This door closes the control compartment of a machine cabinet, in an opening 520 mm wide and 430 mm high between 40 mm tubes, flush with their front; ten are needed a year. Measured from the opening's lock-side edge and its mid-height, it carries a 19 mm lock at 20 mm, a bow handle with M5 screws at 60 mm and 48 mm up and down, an earth screw M5 at 440 mm, a main switch for a 22 mm hole at 440 mm and 175 mm up, and two outside hinges with M5 screws at 501 mm, 15 mm either side of heights +160 and -160 mm. Two magnetic catches of 40 N each, 14 mm wide, stand against the lock-side tube at heights +130 and -130 mm and touch the door's inner face; it swings 120° outward in a dry hall.

The door must span 520 mm, stay flat against two catches and bear their pull of 80 N. I cut it from 1.5 mm DC01 sheet and fold it, since two bends stiffen it without a welded frame.

It measures 516 x 426 mm, which leaves 2 mm all round. Flanges 12 mm deep run along the top and bottom edges and stiffen the long span. The upright edges stay flat: on the lock side a flange would run into the catches.

All holes are cut with the outline, so lock, handle and hinges line up without marking out. The lock's hole is 19.2 mm, the switch's 22.3 mm and the screws' 5.5 mm. The sheet is powder coated, with the earth screw's seat left bare.

The part in build123d (millimetres):

```python
"""Door."""

from functools import cache
from build123d import *

UP = (0, 0, 1)
RIGHT = (1, 0, 0)
BACK = (0, 1, 0)
CUT = Mode.SUBTRACT
CLEAR = {3: 3.4, 4: 4.5, 5: 5.5, 6: 6.6, 8: 9, 10: 11}
TUBE = 40
CABINET_Y = 600
CABINET_Z = 125
BAY_Z = 635
PANEL = 1.5
PANEL_GAP = 2
PANEL_Z = (CABINET_Z + TUBE + BAY_Z - TUBE) / 2
PANEL_HEIGHT = BAY_Z - CABINET_Z - 2 * TUBE - 2 * PANEL_GAP
HINGE_AT = (-4, CABINET_Y - TUBE - 1)
HINGE_HOLE = 18
HINGE_SPAN = 15
DOOR_HINGES = (-160, 160)
DOOR_FLANGE = 12
HANDLE_Y = 100
HANDLE_SPAN = 96
LOCK_Y = 60
LOCK_D = 19
MAIN_SWITCH_AT = (480, 555)
BUTTON_HOLE = 22.3
DOOR_EARTH = (480, 380)


def at(point, way=UP):
    """A place whose z points the given way."""
    return Plane(origin=point, z_dir=way).location


def both(size):
    return (-size / 2, size / 2)


def boss(spots, way, d, length, mode=Mode.ADD):
    with Locations(*[at(p, way) for p in spots]):
        Cylinder(d / 2, length, align=(Align.CENTER, Align.CENTER, Align.MIN), mode=mode)


def drilled(spots, way, d, depth):
    boss(spots, way, d, depth, CUT)


def outline(corners, plane=Plane.XY):
    """A sketch through corners (u, v) or (u, v, radius)."""
    with BuildSketch(plane) as s:
        Polygon(*[c[:2] for c in corners], align=None)
        for u, v, r in (c for c in corners if len(c) == 3):
            fillet(s.vertices().sort_by_distance((u, v, 0))[0], r)
    return s.sketch


def prism(axis, corners, span, mode=Mode.ADD):
    """An outline drawn along "x" (corners are y, z), "y" (x, z) or "z" (x, y)."""
    low, high = sorted(span)
    plane, way = {"x": (Plane.YZ.offset(low), RIGHT), "y": (Plane.XZ.offset(-low), BACK), "z": (Plane.XY.offset(low), UP)}[axis]
    extrude(outline(corners, plane), high - low, dir=way, mode=mode)


def folded(axis, path, t, span, r=None):
    """Sheet that lies to the left of the path, bent at each corner with inside radius r."""
    r, points = r or t, [Vector(*p) for p in path]
    ways = [(b - a).normalized() for a, b in zip(points, points[1:])]
    near, far = [], []
    for p, before, after in zip(points, ways[:1] + ways, ways + ways[-1:]):
        across = Vector(-before.Y - after.Y, before.X + after.X)
        q, turn = p + across * (t / (1 + before.dot(after))), before.cross(after).Z
        radii = ((), ()) if abs(turn) < 1e-6 else ((r + t,), (r,)) if turn > 0 else ((r,), (r + t,))
        near.append((p.X, p.Y, *radii[0]))
        far.append((q.X, q.Y, *radii[1]))
    prism(axis, near + far[::-1], span)


@cache
def make_door():
    """Its outer face is x = 0 and its mid-height z = 0; the opening's lock-side edge is y = 40, and y runs toward the hinges."""
    half = PANEL_HEIGHT / 2
    with BuildPart() as p:
        folded("y", [(DOOR_FLANGE, half), (0, half), (0, -half), (DOOR_FLANGE, -half)], PANEL, (TUBE + PANEL_GAP, CABINET_Y - TUBE - PANEL_GAP))
        drilled([(0, HINGE_AT[1] - HINGE_HOLE, h + s) for h in DOOR_HINGES for s in (-HINGE_SPAN, HINGE_SPAN)], RIGHT, CLEAR[5], PANEL)
        drilled([(0, HANDLE_Y, z) for z in both(HANDLE_SPAN)], RIGHT, CLEAR[5], PANEL)
        drilled([(0, DOOR_EARTH[0], DOOR_EARTH[1] - PANEL_Z)], RIGHT, CLEAR[5], PANEL)
        drilled([(0, LOCK_Y, 0)], RIGHT, LOCK_D + 0.2, PANEL)
        drilled([(0, MAIN_SWITCH_AT[0], MAIN_SWITCH_AT[1] - PANEL_Z)], RIGHT, BUTTON_HOLE, PANEL)
    return p.part


result = make_door()
```
